Seal the plastic cap on a robot's wrist joint against dust and splash, to IP54. The cap sits on a painted rim that is cut 14° off square to the joint's axis. Seen along that axis, the rim is a ring 77.7 mm outside and about 69.7 mm inside. The cap's ledge runs parallel to it, 2 mm away as measured along the axis.

Three M3 screws hold the cap, but they pull it on to pillars, not on to the rim. The 2 mm gap can therefore stray by 0.3 mm either way, and your part has to make up for that. It must not push hard, as the screws are far apart and the cap is thin. The cap comes off for service and goes back on. Temperature is 0 to 40 °C. Both wrist joints of this size have one: 2,000 a year.

The gap is set by the pillars and varies from 1.7 to 2.3 mm along the axis. Square to the sloped rim that is cos 14° = 0.970 times as much, 1.65 to 2.23 mm, so the seal must be soft over a long stroke. Closed-cell foam does that, doesn't soak up coolant and settles into small flaws in the painted surface. Solid rubber would push too hard at the small end of the gap.

I make it 3 mm thick. It is squeezed by 35 % at the nominal gap, which is 1.94 mm square to the rim, by 26 % at the widest and by 45 % at the narrowest, so it always touches both faces.

A round rim cut at 14° is an ellipse, longer by 1 / cos 14° = 1.031. The outline is 80.1 × 77.7 mm and the opening 71.8 × 69.7 mm, which covers the rim's full width of about 4 mm. It lies flat on the slope without being stretched.

As a flat ring of even thickness, it is die cut from sheet with a simple steel-rule tool.

The model, in CadQuery:

```python
"""Small cap gasket."""

import math
import cadquery as cq

BORE_DRAFT = 1


def drive(**d):
    """The sizes of a drive, with the heights of its stack over the housing's front face."""
    d["cup_z"] = d["main_deep"] - 1
    d["spline_z"] = d["cup_z"] + d["cup_long"]
    d["wall_z"] = d["spline_z"] + d["spline_wide"]
    d["bearing_z"] = d["wall_z"] + d["seal"][2] + d["shoulder"]
    d["motor_z"] = d["bearing_z"] + d["bearing"][2]
    d["stack_z"] = d["motor_z"] + 1 + d["overhang"]
    d["deck_z"] = d["stack_z"] + d["stack"] + 1
    return d


SMALL = drive(
    main_deep=8,
    spline_wide=6.5, cup_long=21.5,
    seal=(25, 32, 4), shoulder=1, bearing=(25, 32, 4),
    stack=14, overhang=4)
SMALL_SHELL = dict(drive=SMALL, barrel=76.5, bore=69, front=43, rim=31.5, slant=14)
FLARE = 0.6
GASKET = 3


def tan(angle):
    return math.tan(math.radians(angle))


def shell_bore(h, z):
    """Above the deck the shell stays as it is cast."""
    return h["bore"] + 2 * (z - h["drive"]["deck_z"]) * tan(BORE_DRAFT)


def rim_top(h):
    return h["front"] + h["rim"] + (h["barrel"] / 2 + FLARE) * tan(h["slant"])


def gasket_ovals(h):
    stretch = 1 / math.cos(math.radians(h["slant"]))
    return [(d / 2 * stretch, d / 2) for d in (h["barrel"] + 2 * FLARE, shell_bore(h, rim_top(h)))]


h = SMALL_SHELL

outer, inner = gasket_ovals(h)
result = cq.Workplane("XY").ellipse(*outer).ellipse(*inner).extrude(GASKET)
```
